Up to three bus cables, 6.5 mm in diameter and 14 mm apart, have to turn over the top of a lifting mast beside its chain. Their centrelines must hang 100 mm apart before and behind, as the chain does, and the cables may not bend tighter than 7.5 times their diameter. The wheel that guides them turns on a fixed, ground 30 mm pin, in a gap 45 mm wide. It carries only the cables' own pull, and they run over it at up to 53 mm/s as the mast lifts, indoors, without service. Each pair of trucks has three such places, so 600 wheels a year.

Load and speed are so low that the wheel can be its own bearing. Acetal slides dry on a ground steel pin, so there is no bearing to buy and no grease. At 600 a year it is turned from rod; a mould would not pay.

The cables' centrelines run at a radius of 50, which gives the 100 mm spacing and is 7.7 times their diameter. The groove floors are therefore 93.5 across. Each groove is 7.5 wide, 1 more than the cable, so it guides without pinching. The rim is 108.5, so a cable lies in its groove to more than its full depth, and a slack one stays in.

The wheel is 44 wide, with 0.5 each side in its gap, and bored 30.2 to run freely. Bore and rim have 1 mm chamfers.

The model, in build123d:

```python
"""Cable sheave."""

from build123d import *

CHAIN_H = 15
SHEAVE_TREAD = 85
SHEAVE_W = 44
SHEAVE_R = (SHEAVE_TREAD + CHAIN_H) / 2
BUS = 6.5
LINE_PITCH = 14
PIN_D = 30


def outline(points):
    """A sketch through corners (x, y) or (x, y, radius)."""
    turn = sum(a[0] * b[1] - b[0] * a[1] for a, b in zip(points, points[1:] + points[:1]))
    with BuildSketch(mode=Mode.PRIVATE) as sketch:
        Polygon(*[p[:2] for p in (points if turn > 0 else points[::-1])], align=None)
        for p in points:
            if len(p) > 2:
                fillet(sketch.vertices().sort_by_distance((p[0], p[1], 0))[0], p[2])
    return sketch.sketch


def about_x(half):
    """Corners of one half, and their mirror image in the x axis."""
    return half + [(p[0], -p[1], *p[2:]) for p in half[::-1]]


def turn(profile, mode=Mode.ADD):
    """Revolves (radius, z) corners about z."""
    revolve(Plane.XZ * outline(profile), Axis.Z, mode=mode)


def ring(inner, outer, z0, z1, edge=0.0, mode=Mode.ADD):
    a, b = inner / 2, outer / 2
    turn([(a, z0), (b - edge, z0), (b, z0 + edge), (b, z1 - edge), (b - edge, z1), (a, z1)] if edge else [(a, z0), (b, z0), (b, z1), (a, z1)], mode)


CABLE_LINES = (BUS, BUS, BUS)
radius = SHEAVE_R
lines = CABLE_LINES

r, rim, half = PIN_D / 2 + 0.1, radius + max(lines) / 2 + 1, SHEAVE_W / 2
with BuildPart() as p:
    turn(about_x([(r, half - 1), (r + 1, half), (rim - 1, half), (rim, half - 1)]))
    for k, d in enumerate(lines):
        z = (k - 1) * LINE_PITCH
        ring(2 * radius - d, 2 * rim + 2, z - (d + 1) / 2, z + (d + 1) / 2, mode=Mode.SUBTRACT)

result = p.part
```
